Four upright posts on a transport robot hold the side guides of its bin lane, each standing against the vertical outer face of a frame member that runs from z = 0 to z = 40. A corner bracket on one adjoining side of the post ties it to the member, with one M8 screw into each at z = 20. On the post's outer side, 40 mm from that face, a 32 mm wide guide bracket is fixed by M6 screws at z = 188 and 204, and its rod crosses overhead with its underside at z = 317; someone leaning on the guide can push sideways with 130 N at z = 323. Two of the posts also carry a stop button on M6 screws 54 mm apart, one on the outer side about z = 128 and one on an adjoining side about z = 173, yet all 120 a year should be the same part.

Screws are wanted at different heights and on different sides, but the posts must be identical. Slotted 40 x 40 profile answers both: a nut slides to any height on any side, and its depth fills the 40 mm between member and bracket. I saw it from 6063-T6 and tumble the ends, with no drilling at all.

The post is 213 mm long. Its foot is level with the member's underside, so it bears on the full 40 mm face. Its top ends 9 mm above the upper bracket screw, which keeps a 14 mm long slot nut wholly inside the slot.

The push of 130 N acts 283 mm above the member's top edge, which makes 37 N m. Counting only the profile's four corner boxes, the section modulus is about 2,400 mm³ and the stress 15 MPa. The joint at the foot will give long before the post does.

CAD program (build123d, mm):

```python
"""Guide post."""

from build123d import *

XP, YP, UP = Vector(1, 0, 0), Vector(0, 1, 0), Vector(0, 0, 1)
YM = -YP
CLEAR = {3: 3.4, 4: 4.5, 5: 5.5, 6: 6.6, 8: 9}  # clearance holes, ISO 273
P40, P30, SLOT, CORE, CORE_HOLE = 40, 30, 8.2, 12, 6.8
LIP = {P40: 4, P30: 2.2}
SEAT = {P40: 14.5, P30: 9.5}  # depth of a bolt's seat on the core
COUNTERBORE = {6: 11, 8: 14}
GUIDE_POST_L = 213


def at(point, z=UP, x=None):
    """A place whose z axis points along z."""
    z = Vector(z)
    return Location(Plane(point, x_dir=x if x is not None else YP if abs(z.X) > 0.99 else XP if abs(z.X) < 0.01 else UP, z_dir=z))


def pegs(d, length, way, *points, mode=Mode.ADD):
    with Locations(*[at(p, way) for p in points]):
        Cylinder(d / 2, length, align=(Align.CENTER, Align.CENTER, Align.MIN), mode=mode)


def holes(d, depth, way, *points):
    pegs(d, depth, way, *points, mode=Mode.SUBTRACT)


def outline(points, plane=Plane.XY):
    """A sketch through corners (u, v) or (u, v, radius)."""
    with BuildSketch(plane, mode=Mode.PRIVATE) as sketch:
        Polygon(*[p[:2] for p in points], align=None)
        for u, v, r in (p for p in points if len(p) == 3):
            fillet(sketch.vertices().sort_by_distance((u, v, 0))[0], r)
    return sketch.sketch


def profile_corners(size):
    """Outline of a slotted profile, and the four hollows in its corners."""
    face, mouth, core = size / 2, SLOT / 2, CORE / 2
    under, wide, wall = face - LIP[size], (10.2 if size == P40 else 8.2), 1.6
    lip = [(mouth + 2, under), (mouth + 2, face - wall), (wide, face - wall)] if size == P40 else [(wide, under)]
    half = [(mouth, face), (mouth, under), *lip, (wide, wide + 1.2), (core - 1.2, core)]
    side = [(face, face, 2), *half, *[(-x, y) for x, y in half[::-1]]]
    hollow = [(wide + wall, wide + wall), (face - wall, wide + wall), (face - wall, face - wall), (wide + wall, face - wall)]
    turns = ((1, 0), (0, 1), (-1, 0), (0, -1))
    return [(c * x - s * y, s * x + c * y, *r) for c, s in turns for x, y, *r in side], [[(c * x - s * y, s * x + c * y) for x, y in hollow] for c, s in turns]


size = P40
length = GUIDE_POST_L
bolts = ()
d = 8
seated = True

rim, hollows = profile_corners(size)
with BuildPart() as part:
    with BuildSketch():
        add(outline(rim))
        for hollow in hollows:
            Polygon(*hollow, align=None, mode=Mode.SUBTRACT)
        Circle(CORE_HOLE / 2, mode=Mode.SUBTRACT)
    extrude(amount=length)
    for z in bolts:
        holes(CLEAR[d], size, YM, (0, size / 2, z))
        if seated:
            holes(COUNTERBORE[d], SEAT[size], YM, (0, size / 2, z))

result = part.part
```
